- Job: backbone of a pressing stage, slid along a column and clamped.
- Datum: foot of the front face, mid-width; z up.
- Behind: flat column, 80 mm wide, with 8.2 mm slots at x = ±20. In each, a bar with M6 threads at z = 38 and 150, behind 3 mm lips.
- At z = 38: hexagon bolts with 12 mm washers. At z = 150: 8 x 20 mm shoulder screws seated on the bars, with springs 12 mm across, 18 mm free, 20 N/mm. Each must press with 100 N.
- In front: three 78 mm wide plates centred at z = 5, 132 and 163, each with M4 threads at x = ±32 and 4 mm dowels at x = ±10.
- Left edge: sensor block, M3 at z = 44.
- Load: 78 N up, 110 mm ahead of the front face; 600 N at worst.
- It must stay upright when unclamped.
- 200 a year.

Three plates must line up through this one, so it is milled from 6061, 78 x 168 x 10 mm, with all dowel holes reamed from the back in one set-up.

The back must lie flat on the column. The M4 heads therefore sink 4.5 mm into it.

An upward push ahead of the plate pulls its foot off the column and pivots it about the top edge. The bolts at z = 38 hold it with a lever of 130 mm: 600 x 120 / 130 = 554 N for both. The springs sit at the top, where only the stage's weight pulls.

The shoulder screws' heads stand 17 mm off the column. Spring seats 6 mm deep leave a 4 mm floor, so each spring is 13 mm long and gives 5 x 20 = 100 N.

Two 8 mm holes at x = -20, z = 54 and 118, take pins that run in the slot and keep the stage upright. The plate is anodised with its fits masked.

CAD program (build123d, mm):

```python
"""Back plate."""

import math
from functools import cache
from build123d import *

SIDES = (-1, 1)
PITCH = {3: 0.5, 4: 0.7, 5: 0.8, 6: 1, 8: 1.25}  # ISO 261 coarse
CLEAR = {3: 3.4, 4: 4.5, 5: 5.5, 6: 6.6, 8: 9}  # ISO 273 medium
COUNTERBORE = {3: 6, 4: 8, 5: 10, 6: 11}
PIN_PRESS = 0.02
LEAD_IN = 0.5
DRILL_POINT = 140
PROFILE = 40
STAGE_W = 78
STAGE_H = 168
PLATE_D = 60
PLATE_T = 10
BLOCK_Z = 121
BLOCK_T = 22
PLATE_LEVELS = (PLATE_T / 2, BLOCK_Z + BLOCK_T / 2, STAGE_H - PLATE_T / 2)
PLATE_SCREW_X = 32
PLATE_SINK = 4.5
DOWEL_X = 10
DOWEL_D = 4
CLAMP_Z = (38, 150)
CLAMP_SEAT, CLAMP_SINK = 13, 2.1  # for the washers of the two hexagon bolts
GUIDE_HOLE = 8.5
DRAG_SEAT = 12.5
DRAG_SINK = 6
SLOT_PINS = [(-PROFILE / 2, z) for z in (54, 118)]
SLOT_PIN_D = 8
DOWEL_SEAT = DOWEL_D - PIN_PRESS
HOME_Y = 35
HOME_SCREW_Z = 44
X = Vector(1, 0, 0)
Y = Vector(0, 1, 0)
CUT = Mode.SUBTRACT
BELOW = (Align.CENTER, Align.CENTER, Align.MAX)


def facing(way, points):
    """Places whose z points along way, out of the work."""
    return [Plane(point, z_dir=way).location for point in points]


def upright(y, points, way=-Y):
    return facing(way, [(x, y, z) for x, z in points])


def flank(x, points, way=X):
    return facing(way, [(x, y, z) for y, z in points])


def pair(half, other=0):
    return [(side * half, other) for side in SIDES]


def span(width):
    return -width / 2, width / 2


def block(xs, ys, zs, mode=Mode.ADD):
    with Locations(Pos(*(sum(ends) / 2 for ends in (xs, ys, zs)))):
        Box(*(abs(b - a) for a, b in (xs, ys, zs)), mode=mode)


def drilled(places, d, depth):
    with Locations(*places):
        Cylinder(d / 2, depth, align=BELOW, mode=CUT)


def blind(places, d, depth):
    """A drilled hole that ends in the drill's point."""
    drilled(places, d, depth)
    with Locations(*(place * Pos(0, 0, -depth) for place in places)):
        Cone(0, d / 2, d / 2 / math.tan(math.radians(DRILL_POINT / 2)), align=BELOW, mode=CUT)


def lead_in(places, d):
    with Locations(*places):
        Cone(d / 2, d / 2 + LEAD_IN, LEAD_IN, align=BELOW, mode=CUT)


def bored(places, d, depth):
    drilled(places, d, depth)
    lead_in(places, d)


def tapped(places, size, depth):
    blind(places, size - PITCH[size], depth + 3 * PITCH[size])
    drilled(places, size, depth)


def counterbored(places, size, sink, depth):
    drilled(places, CLEAR[size], depth)
    drilled(places, COUNTERBORE[size], sink)


@cache
def make_back_plate():
    """Its origin lies at the foot of its front face."""
    with BuildPart() as plate:
        block(span(STAGE_W), (0, PLATE_T), (0, STAGE_H))
        counterbored(upright(PLATE_T, [at for z in PLATE_LEVELS for at in pair(PLATE_SCREW_X, z)], Y), 4, PLATE_SINK, PLATE_T)
        bored(upright(PLATE_T, [at for z in PLATE_LEVELS for at in pair(DOWEL_X, z)], Y), DOWEL_SEAT, PLATE_T)
        for z, hole, seat, sink in zip(CLAMP_Z, (CLEAR[6], GUIDE_HOLE), (CLAMP_SEAT, DRAG_SEAT), (CLAMP_SINK, DRAG_SINK)):
            drilled(upright(0, pair(PROFILE / 2, z)), hole, PLATE_T)
            drilled(upright(0, pair(PROFILE / 2, z)), seat, sink)
        bored(upright(PLATE_T, SLOT_PINS, Y), SLOT_PIN_D - PIN_PRESS, PLATE_T)
        tapped(flank(-STAGE_W / 2, [(HOME_Y - PLATE_D / 2, HOME_SCREW_Z)], -X), 3, 7)
    return plate.part


result = make_back_plate()
```
